This plate carries one shoulder drive of a hanging picking robot and takes its load up to a ceiling bolt. We need 900 a year, for a welded body that is hosed down daily.

Datum: shoulder axis, x toward the robot's centre, y up.
- Gearbox seat ring, 124 mm diameter, at the origin.
- Gauge boss, 16 mm diameter, at (-42.5, -65.4).
- Roof underside at y = 457.7.
- Ceiling boss shank, 30 mm wide, centred on x = 58.5, reaching down to y = 424.
- Floor cut-out ending at x = 89, y = 73 to 79.
- Motor cover behind: a rectangle from (-72.5, -72.5) to (77.5, 105.5), turned 12° anticlockwise about the origin. Your outer edge lines up with it.
- Cable clip screw M5 at (72, 346); terminal screws M4 at (72, 176) and (72, 264).

A bent strip closes the leg along your outer edge. Loads: 230 N m about the axis, and 450 N of weight.

The plate has to join a gearbox seat to a ceiling boss, so I let one flat piece run the whole way and act as a rib inside the body. It is 6.35 mm 304, laser cut, with the small threads tapped afterwards.

The torque is no issue: 230 N m round the seat gives 230,000/(2π × 62² × 6.35) = 1.5 MPa of shear.

The outer edge follows the motor cover from heel to knee, then slopes in at 14° from the vertical to the roof. The knee is rounded at 50 mm and the lower corners at 14 mm, so that one bent strip can follow them. The underside slopes 12°, as the cover does, and sheds water. The inner edge stands at x = 89, where the floor's cut-out ends.

The holes for the seat and the gauge boss are 0.2 mm over size for welding, which leaves 7.8 mm between them. A slot 30.2 mm wide lets the ceiling boss down into the plate, so the two are welded along its length.

The part in OpenSCAD (millimetres):

```openscad
// Leg plate. Carries the gearbox seat, and runs on inside the body as the rib under the ceiling boss.

$fn = 192;
eps = 0.01;

function turn(point, angle) = [
    point.x * cos(angle) - point.y * sin(angle),
    point.x * sin(angle) + point.y * cos(angle)
];

SHOULDER_R = 230;
PLATE_T = 6.35;
WELD_GAP = 0.2;  // on a diameter
ROOF_Z = 464;
ROOF_UNDER = ROOF_Z - PLATE_T;
LEG_HALF = 72.5;
LEG_INNER = 89;
LEG_TILT = 12;
LEG_SLOPE = 14;
KNEE_R = 50;
CORNER_R = 14;
COVER_H = 178;
KNEE = turn([-LEG_HALF, COVER_H - LEG_HALF], LEG_TILT);
HEEL = turn([-LEG_HALF, -LEG_HALF], LEG_TILT);
TOE = [LEG_INNER, HEEL.y + (LEG_INNER - HEEL.x) * tan(LEG_TILT)];
EAVE = [KNEE.x + (ROOF_UNDER - KNEE.y) * tan(LEG_SLOPE), ROOF_UNDER];
LEG_EDGE = [
    [EAVE.x, EAVE.y, 0],
    [KNEE.x, KNEE.y, KNEE_R],
    [HEEL.x, HEEL.y, CORNER_R],
    [TOE.x, TOE.y, CORNER_R]
];
GAUGE_AT = turn([78, 0], 225 + LEG_TILT);  // in the leg's heel, behind the arm
GAUGE_D = 16;
BOSS_CIRCLE = 355;
BOSS_ANGLE = -75;
BOSS_SHANK = 30;
BOSS_DEPTH = 40;
BOSS_AT = turn([BOSS_CIRCLE / 2, 0], BOSS_ANGLE);
CLIP_AT = [72, 370];
CLIP_TAB = 24;
CLIP_SCREW = 5;
TERMINAL_AT = [72, 220];
TERMINAL_HOLES = 88;
TERMINAL_SCREW = 4;
SEAT_D = 124;

CLIP_HOLE = [CLIP_AT.x, CLIP_AT.y - CLIP_TAB];
TERMINAL_SCREWS = [for (side = [-1, 1]) [TERMINAL_AT.x, TERMINAL_AT.y + side * TERMINAL_HOLES / 2]];

function flat(corner) = [corner.x, corner.y];
function unit(v) = v / norm(v);

// The points of one convex corner (x, y, radius), going counterclockwise.
function corner_points(before, corner, after) =
    let (
        at = flat(corner),
        r = corner[2],
        u = unit(flat(before) - at),
        v = unit(flat(after) - at),
        half = acos(u * v) / 2,
        centre = at + unit(u + v) * r / sin(half),
        start = atan2(u.x, -u.y),
        sweep = 180 - 2 * half,
        steps = ceil($fn * sweep / 360)
    )
    r > 0
        ? [for (i = [0 : steps])
            centre + r * [cos(start + sweep * i / steps), sin(start + sweep * i / steps)]]
        : [at];

// A convex polygon; a corner (x, y, radius) is rounded.
module outline(corners) {
    n = len(corners);
    polygon([
        for (i = [0 : n - 1])
            each corner_points(corners[(i + n - 1) % n], corners[i], corners[(i + 1) % n])
    ]);
}

difference() {
    linear_extrude(PLATE_T)
        difference() {
            outline(concat(LEG_EDGE, [[LEG_INNER, ROOF_UNDER, 0]]));
            circle(d = SEAT_D + WELD_GAP);
            translate(GAUGE_AT)
                circle(d = GAUGE_D + WELD_GAP);
            translate([SHOULDER_R + BOSS_AT.y, ROOF_Z])
                square([BOSS_SHANK + WELD_GAP, 2 * BOSS_DEPTH + WELD_GAP], center = true);
        }
    translate([CLIP_HOLE.x, CLIP_HOLE.y, -eps])
        cylinder(d = CLIP_SCREW, h = PLATE_T + 2 * eps);
    for (at = TERMINAL_SCREWS)
        translate([at.x, at.y, -eps])
            cylinder(d = TERMINAL_SCREW, h = PLATE_T + 2 * eps);
}
```
